All leads between a test bench and its console meet in this enclosure, 45 mm outside the frame and under a moving beam 104 mm above the floor. It takes five M20 x 1.5 sockets, each 18 mm deep behind the panel: three for 24 V or less, two for 220 V. The plugs need 45 mm spacing and must not face the frame. Measure from the middle of the frame-side wall's lower edge. A cable entry frame fits there, 13 mm up, with collars 119.6 x 9.6 mm at -25 mm (24 V) and 39.6 x 9.6 mm at +65 mm (220 V), and M4 screws at -99, 40 and 99 mm. Two hanger arms grip the ends, 210 mm apart, with M5 screws 23 mm up, 14 and 28 mm from that wall. Inside goes a terminal block, 100 x 18 x 24 mm, on M3 screws 80 mm apart. The enclosure must be earthed and closed by a sheet lid. 20 a year.

The enclosure must keep 220 V apart from 24 V and hold many threads. Folded sheet is too thin for M20 threads, so it is milled from a 6061 block, 210 x 80 x 38 mm. At 20 a year that needs no tooling beyond a drilling jig.

A 5 mm partition at +40 mm leaves a 132.5 mm room for 24 V and a 52.5 mm room for 220 V, in line with the gap between the entry collars. Four sockets stand 45 mm apart in the outer wall, and the fifth is in the 220 V end.

The side walls are 5 mm, about three turns of the M20 thread. The ends are 10 mm, for the hanger screws. The rooms' 10 mm corner radii leave solid metal for the M4 lid and entry screws beside the thin walls.

The floor has taps for the terminal block and for an M5 earth lug. The box stays uncoated, so that its screws bond it to lid and hangers.

The part in CadQuery (millimetres):

```python
"""Junction box. Two closed rooms, one for 220 V and one for 24 V, with sockets in the outer walls and the cables' entry toward the frame.

The origin is the middle of the underside; the brief's datum, on the frame-side wall, lies at y = -40.
"""

import cadquery as cq

PITCH = {3: 0.5, 4: 0.7, 5: 0.8, 6: 1, 8: 1.25, 12: 1.5, 20: 1.5}
TAP_DRILL = {3: 2.5, 4: 3.3, 5: 4.2, 6: 5, 8: 6.8, 12: 10.5, 20: 18.5}
BEAM = 30
PAD_H = 12
BEAM_Z = PAD_H + BEAM / 2
JUNCTION_L, JUNCTION_W, JUNCTION_H, JUNCTION_R = 210, 80, 38, 5
JUNCTION_WALL, JUNCTION_END, JUNCTION_ROOM_R, PARTITION_X, LID_INSET = 5, 10, 10, 40, 6
JUNCTION_GAP = 45
JUNCTION_Z = 4
JUNCTION_ROOMS = [(JUNCTION_END - JUNCTION_L / 2, PARTITION_X - JUNCTION_WALL / 2), (PARTITION_X + JUNCTION_WALL / 2, JUNCTION_L / 2 - JUNCTION_END)]
HANGER_ARM_SCREWS = (59, 73)
SOCKET_D = 20
SOCKET_Z = 21
SOCKET_FIRST = -72
SOCKET_PITCH = 45
SOCKET_Y = 15
ENTRY_Z = 13
ENTRY_SLOTS, ENTRY_SLOT_W, ENTRY_SLOT_DEPTH = [(-25, 120), (65, 40)], 10, 9  # middle and length, one for each room
TERMINALS_PITCH = 80
TERMINALS_AT = (-35, -11)
JUNCTION_EARTH = (84, -14)
UP, EAST, WEST, NORTH, SOUTH = (0, 0, 1), (1, 0, 0), (-1, 0, 0), (0, 1, 0), (0, -1, 0)


def facing(normal, x=0, y=0, z=0):
    """The face through (x, y, z) that looks along normal; its own x is the piece's x, or y on a face across x."""
    return cq.Plane(origin=(x, y, z), xDir=NORTH if normal[0] else EAST, normal=normal)


def pair_x(half, x=0, y=0):
    return [(x - half, y), (x + half, y)]


def pair_y(half, x=0, y=0):
    return [(x, y - half), (x, y + half)]


def tap_drill_depth(size, depth):
    return depth + 3 * PITCH[size]


def tapped(body, plane, points, size, depth):
    return body.copyWorkplane(cq.Workplane(plane)).pushPoints(points).hole(size, depth)


def blind(body, plane, points, size, depth):
    body = tapped(body, plane, points, size, depth)
    return tapped(body, plane, points, TAP_DRILL[size], tap_drill_depth(size, depth))


CENTRE = [(0, 0)]
JUNCTION_POSTS = (LID_INSET - JUNCTION_L / 2, PARTITION_X, JUNCTION_L / 2 - LID_INSET)
LID_SCREWS = [p for x in JUNCTION_POSTS for p in pair_y(JUNCTION_W / 2 - LID_INSET, x)]
ENTRY_SCREWS = [(x, 0) for x in JUNCTION_POSTS]
TERMINALS_SCREWS = pair_x(TERMINALS_PITCH / 2, *TERMINALS_AT)
ENTRY_FACE = facing(SOUTH, y=-JUNCTION_W / 2, z=ENTRY_Z)
SOCKET_FACES = {name: facing(NORTH, SOCKET_FIRST + k * SOCKET_PITCH, JUNCTION_W / 2, SOCKET_Z)
                for k, name in enumerate(("Stepper socket", "Control socket", "Encoder socket", "Motor socket"))}
SOCKET_FACES["Table socket"] = facing(EAST, JUNCTION_L / 2, SOCKET_Y, SOCKET_Z)

part = (
    cq.Workplane("XY")
    .box(JUNCTION_L, JUNCTION_W, JUNCTION_H, centered=(True, True, False))
    .edges("|Z")
    .fillet(JUNCTION_R)
)

for start, end in JUNCTION_ROOMS:
    room = (
        cq.Workplane("XY", origin=((start + end) / 2, 0, JUNCTION_WALL))
        .box(end - start, JUNCTION_W - 2 * JUNCTION_WALL, JUNCTION_H, centered=(True, True, False))
        .edges("|Z")
        .fillet(JUNCTION_ROOM_R)
    )
    part = part.cut(room)

for x, length in ENTRY_SLOTS:
    part = part.cut(cq.Workplane(ENTRY_FACE).center(x, 0).slot2D(length, ENTRY_SLOT_W).extrude(-ENTRY_SLOT_DEPTH))

# Lid
part = blind(part, facing(UP, z=JUNCTION_H), LID_SCREWS, 4, 10)

# Floor
floor = facing(UP, z=JUNCTION_WALL)
part = tapped(part, floor, TERMINALS_SCREWS, 3, JUNCTION_WALL)
part = tapped(part, floor, [JUNCTION_EARTH], 5, JUNCTION_WALL)

# Walls
part = blind(part, ENTRY_FACE, ENTRY_SCREWS, 4, 9)
for face in SOCKET_FACES.values():
    part = tapped(part, face, CENTRE, SOCKET_D, JUNCTION_END if face.zDir.x else JUNCTION_WALL + 1)
for way in (EAST, WEST):
    arm_face = facing(way, way[0] * JUNCTION_L / 2, -JUNCTION_W / 2 - JUNCTION_GAP, BEAM_Z - JUNCTION_Z)
    part = tapped(part, arm_face, [(y, 0) for y in HANGER_ARM_SCREWS], 5, JUNCTION_END + 1)

result = part
```
